A bright cap is to cover the middle of a scale's needle. Measure heights from the needle's underside. The needle is 0.5 mm thick and 3.2 mm wide, with an eye 10 mm square. Through it stands a plastic bush: a flange 8 mm across, with its top at 1.5 mm, then a stem of 5.0 to 5.1 mm diameter up to 4.5 mm. The cap must push onto this stem without glue, with the spindle supported from below, and hold at least 10 N. Around it is a collar with a 25 mm bore, whose top is 3.5 mm below the needle at rest; seen from the side, no gap should show there. The collar can rise by 1 mm and sinks by 0.94 mm at the full load of 150 kg, and a clear cover sits 20 mm up. The cap turns with the needle, so keep it light. 50,000 a year.

The shape is a hollow dome in chrome-plated ABS, with a 1.4 mm wall for low weight. Its radius of 10.5 mm leaves 2 mm to the collar. The skirt reaches 5.5 mm below the needle, so it dips 2 mm into the collar at rest and 1.06 mm at full load, and closes the view from the side, except at the needle's notch. With a skirt 1 mm shorter, only 0.06 mm would be left at full load, less than the heights of the parts will scatter, so a slit could show all round. From above, the 2 mm ring stays open.

A smooth moulded and plated socket would scatter by more than it could grip. So the socket is 5.3 mm wide, clear of the stem, and six small crush ribs inside it leave a 4.9 mm circle. At ±0.05 mm they are 0.05 to 0.25 mm tight on the stem. I expect a push of up to about 105 N and a hold of 12 N or more; both need testing, and the ribs need their own pin gauge.

The needle leaves through a notch 3.9 mm wide at its mouth. It narrows to about 3.3 mm at the needle, which keys the cap to it. Below the needle the notch has to stay open, since the cap comes down over the needle. By itself this leaves a window 3.5 mm high and 3.3 to 3.7 mm wide above the collar at rest, where no gap should show. So I ask the needle's designer for a plastic block glued under the needle to close this view: 6 mm wide, 5.5 mm high to match the skirt, and 2 mm thick, with its outer face 8 mm from the axis. The cap clears the block's corners by at least 0.4 mm. Until the needle has this block, the window stays.

The model, in OpenSCAD, is of the cap alone, without the needle's block:

```openscad
/*
Hub cap. A hollow dome; crush ribs in its socket grip the needle's bush.

Here z = 0 is the skirt's lower edge; the needle's underside lies at z = 5.5 mm.
*/

$fn = 96;
eps = 0.01;

RIB = 1.2;
NEEDLE_W = 3.2;
NEEDLE_T = 0.5;
CAP_R = 10.5;
CAP_WALL = 1.4;
CAP_SKIRT = 4;  // the skirt dips 2 mm into the collar at rest
CAP_DROP = 5.5;
CAP_NOTCH = CAP_DROP + NEEDLE_T + 0.1;
CAP_BORE = 5.3;  // the socket
CAP_GRIP = 4.9;  // the circle inside its crush ribs
CAP_RIBS = 6;
CAP_RIB_W = 0.6;
BUSH_H = 3;
BUSH_FLANGE = [8, 1];

top = CAP_SKIRT + CAP_R - CAP_WALL;
seat = CAP_DROP + NEEDLE_T + BUSH_FLANGE[1];
bore = CAP_BORE / 2;
inner = CAP_R - CAP_WALL;

// quarter arc about the dome's centre, from angle a0 to a1
function arc(r, a0, a1, n = $fn / 4) = [
    for (i = [0:n])
        let (a = a0 + (a1 - a0) * i / n)
        [r * cos(a), CAP_SKIRT + r * sin(a)]
];

module dome() {
    rotate_extrude()
        polygon(concat(
            [[inner, 0], [CAP_R, 0]],
            arc(CAP_R, 0, 90),
            arc(inner, 90, 0)
        ));
}

module socket() {
    rotate_extrude()
        polygon([
            [bore + 0.3, seat], [bore + RIB, seat], [bore + RIB + 0.1, top],
            [bore - 0.1, top], [bore, seat + BUSH_H], [bore, seat + 0.3]
        ]);
}

module ribs() {
    difference() {
        for (i = [0:CAP_RIBS - 1])
            rotate(i * 360 / CAP_RIBS)
                translate([bore, 0, seat + 0.5])
                    cylinder(d = CAP_RIB_W, h = top - seat - 0.5, $fn = 4);
        cylinder(d = CAP_GRIP, h = top + 1);
    }
}

// the needle leaves through this notch, which keys it; a block under the needle is to close the view below
module notch() {
    size = [NEEDLE_W + 0.7, 7];
    draft = tan(3);
    lower = [for (s = size) s + 2 * eps * draft];
    upper = [for (s = size) s - 2 * CAP_NOTCH * draft];
    translate([0, -CAP_R, -eps])
        linear_extrude(height = CAP_NOTCH + eps,
                       scale = [upper[0] / lower[0], upper[1] / lower[1]])
            square(lower, center = true);
}

difference() {
    union() {
        dome();
        socket();
        ribs();
    }
    notch();
}
```
